The robot's key tool has a slim nose that will brush against handles and panel edges. Give it a fender.

Datum: the nose's mounting face, measured forward along its axis. The nose is 42 mm in diameter up to 28 mm, then steps down to 31.95 mm and ends at 90 mm. A turning socket of 30 mm diameter follows from 91 to 119 mm; it must stay free, and it must still get in between neighbouring fittings. Whatever the fender touches from the side should be held at least 15 mm off the socket's flank. A camera hangs 45 mm from the axis, between 21 and 46 mm forward.

Bumps reach 150 N from any side, also from straight ahead. The fender must come off to change the nose. Keep it light, as it sits at the arm's end. 40 a year.

Everything here is round about one axis, so the fender is turned in one piece. In 6061-T6 aluminium it weighs about 0.40 kg; steel would be nearly three times that on the wrist.

It slides over the nose's thin part with a 32 mm bore and seats on the step at 28 mm. A bump from ahead therefore goes into the step, and one M5 set screw only has to keep the bell from working forward. The screw sits in the thickest part and ends 3 mm below the surface.

From the nose's 42 mm the outside flares to 70 mm, which holds a flat panel alongside 20 mm off the socket's flank and stays 10 mm inside the camera's distance. Then it runs straight to the front, whose edge is rounded by 4 mm, so that it slides along a handle instead of catching. It ends at 88 mm, 3 mm short of the turning socket.

The rounding leaves 62 mm across at the very front, so a handle or panel edge that touches it there is still 16 mm off the socket's flank. A taper to 35 mm would save about 0.11 kg, but would leave only 2.5 mm there. A taper to 60 mm would keep the 15 mm at the front, but a straight handle lying along it would come to 9 mm off the flank at the socket's far end. The straight form has a blunt front, but the socket still reaches 31 mm beyond it to get in between fittings.

The model, in build123d:

```python
"""Key tool bell. The fender round the key tool's nose."""

from types import SimpleNamespace as Sizes
from build123d import *

PITCH = {2.5: 0.45, 3: 0.5, 4: 0.7, 5: 0.8, 6: 1, 8: 1.25, 12: 1.75}
WRENCH_SERVO = Sizes(name="Wrench servo", d=56, l=62, boss=35, pcd=46, screw=4, start=0, shaft=12, out=28, rated=18, peak=34, speed=120)  # the wrist bears its torque and the tool's weight together
KEY_SERVO = Sizes(name="Tool servo", d=42, l=72, boss=25, pcd=35, screw=4, start=45, shaft=8, out=22, rated=5, peak=12, speed=360)
WRENCH = Sizes(name="Wrench", x=(-59, 59), y=56, h=100, axis=54, nose=176, camera=(-25, 72), servo=WRENCH_SERVO, hub=24, bore=30, hub_z=25, screw_angle=75)
KEY_TOOL = Sizes(name="Key tool", x=(-62, 50), y=45, h=70, axis=35, nose=90, camera=(0, 29), servo=KEY_SERVO, hub=20, bore=22, hub_z=44, screw_angle=45)
TOOL_SIDE = 5
TOOL_HUB = Sizes(deep=27, w=38, h=16, y=-4, screws=12, inlet=20, outlets=10, pitch=13)  # its inlet faces the gland, its three outlets the lid
for T in (WRENCH, KEY_TOOL):
    T.gland = T.x[0] + TOOL_SIDE + TOOL_HUB.inlet, T.hub_z
BELL_D, BELL_BORE, BELL_Z, BELL_SCREW_Z = 70, 32, 28, 57
HIGH = (Align.CENTER, Align.CENTER, Align.MAX)


def outline(points, plane=Plane.XY):
    """A closed sketch through points; a third number rounds that corner, or chamfers it if negative."""
    if sum(a[0] * b[1] - b[0] * a[1] for a, b in zip(points, [*points[1:], points[0]])) < 0:
        points = points[::-1]
    with BuildSketch(plane) as sketch:
        Polygon(*[p[:2] for p in points], align=None)
        for x, y, size in (p for p in points if len(p) == 3 and p[2]):
            corner = sketch.vertices().sort_by_distance((x, y, 0))[0]
            fillet(corner, size) if size > 0 else chamfer(corner, -size)
    return sketch.sketch


def turned(points, mode=Mode.ADD):
    """Revolves a section of (diameter, z, corner) about Z."""
    revolve(outline([(p[0] / 2, *p[1:]) for p in points], Plane.XZ), Axis.Z, mode=mode)


def radial(d, count, z, start=0):
    """Places round a barrel, looking outward."""
    return [Rot(0, 0, start + 360 * k / count) * Pos(d / 2, 0, z) * Rot(0, 90, 0) for k in range(count)]


def drill(places, d, depth, above=0):
    with Locations(*[at * Pos(0, 0, above) for at in places]):
        Cylinder(d / 2, depth + above, align=HIGH, mode=Mode.SUBTRACT)


def tap(places, d, depth, blind=False, above=0):
    """Threads at their major diameter; a blind one is drilled three pitches deeper."""
    drill(places, d, depth, above)
    if blind:
        drill(places, d - PITCH[d], depth + 3 * PITCH[d])


with BuildPart() as bell:
    # Full width up to the front's rounding, which keeps handles off the socket
    turned([(BELL_BORE, BELL_Z, -0.5), (42, BELL_Z), (BELL_D, BELL_SCREW_Z - 5), (BELL_D, KEY_TOOL.nose - 2, 4), (BELL_BORE, KEY_TOOL.nose - 2)])
    tap(radial(BELL_D, 1, BELL_SCREW_Z, 180), 5, (BELL_D - BELL_BORE) / 2 + 1)

result = bell.part
```
